A tool balancer hangs from its top hook by one shaft, on which the housing turns freely. Heights are measured up from the inner face of the housing's boss.

- The boss is aluminium, 13.5 mm thick, with a 12.2 mm hole.
- The hook's shank starts at 14.5 mm. It has a 12 mm blind hole ending at 32.5 mm, and a 5 mm cross rivet at 24.5 mm.
- Inside the housing there is a pocket 19 mm wide. A drum turns below it, so nothing may reach lower than 5 mm under the boss.
- The shaft goes in from inside the housing, before the hook.
- Static load: 484 N along the axis, which is five times the rated tool plus the unit's own weight.
- Greased, in workshop air. 20,000 a year.

The load runs along the axis and the shaft enters from inside, so a headed pin does the job: the head bears under the boss and the rivet holds the hook. Cold heading forms it without cutting bar away. I use bolt steel 23MnB4, cross drilled, hardened and zinc plated.

The shank is 11.9 mm, which turns freely in the boss and slips into the hook. At 32 mm long it stops 0.5 mm short of the blind hole's end, so it does not bottom before the rivet holes line up.

The head is 17 mm across and 3.5 mm high, inside the pocket and clear of the drum. It bears on about 89 mm² of aluminium: 484 / 89 = 5.4 MPa. The weakest section is at the 5.1 mm rivet hole, with about 52 mm² left: 9.3 MPa.

The part in FreeCAD (millimetres):

```python
"""Swivel shaft, drawn upside down: the boss's inner face is at z = 0 and the shank points to -Z."""

import math

import FreeCAD as App
import Part
from FreeCAD import Vector

HOOK_BOSS_Z = 84.5
HOOK_LIFT = 1
CROSS_RIVET_Z = 10
SWIVEL_D, SWIVEL_L, SWIVEL_HEAD, SWIVEL_HEAD_H, SWIVEL_SEAT_Z = 12, 32, 17, 3.5, 71
PIN_PLAY = 0.1


def rounding(r, z, radius, start, end):
    """A quarter arc about (r, z), between two angles in degrees."""
    points = []
    for angle in (start, (start + end) / 2, end):
        a = math.radians(angle)
        points.append(Vector(r + radius * math.cos(a), 0, z + radius * math.sin(a)))
    return Part.Arc(*points).toShape()


def headed_pin(d, length, head, high):
    """Outline of a pin whose head bears at z = 0."""
    low, top = 0.4, 1.5
    shank = Part.makePolygon([
        Vector(0, 0, -length),
        Vector(d / 2 - 0.5, 0, -length),
        Vector(d / 2, 0, 0.5 - length),
        Vector(d / 2, 0, 0),
        Vector(head / 2 - low, 0, 0),
    ])
    rim = Part.makeLine(Vector(head / 2, 0, low), Vector(head / 2, 0, high - top))
    back = Part.makePolygon([
        Vector(head / 2 - top, 0, high),
        Vector(0, 0, high),
        Vector(0, 0, -length),
    ])
    edges = shank.Edges
    edges.append(rounding(head / 2 - low, low, low, -90, 0))
    edges.append(rim)
    edges.append(rounding(head / 2 - top, high - top, top, 0, 90))
    edges.extend(back.Edges)
    return Part.Face(Part.Wire(edges))


SWIVEL_SHAFT = headed_pin(SWIVEL_D - PIN_PLAY, SWIVEL_L, SWIVEL_HEAD, SWIVEL_HEAD_H)

shaft = SWIVEL_SHAFT.revolve(Vector(0, 0, 0), Vector(0, 0, 1), 360)

# Cross hole, right through the shank
hole_z = SWIVEL_SEAT_Z - HOOK_BOSS_Z - HOOK_LIFT - CROSS_RIVET_Z
hole = Part.makeCylinder(5.1 / 2, SWIVEL_D + 2, Vector(0, -SWIVEL_D / 2 - 1, hole_z), Vector(0, 1, 0))

result = shaft.cut(hole)
Part.show(result)
```
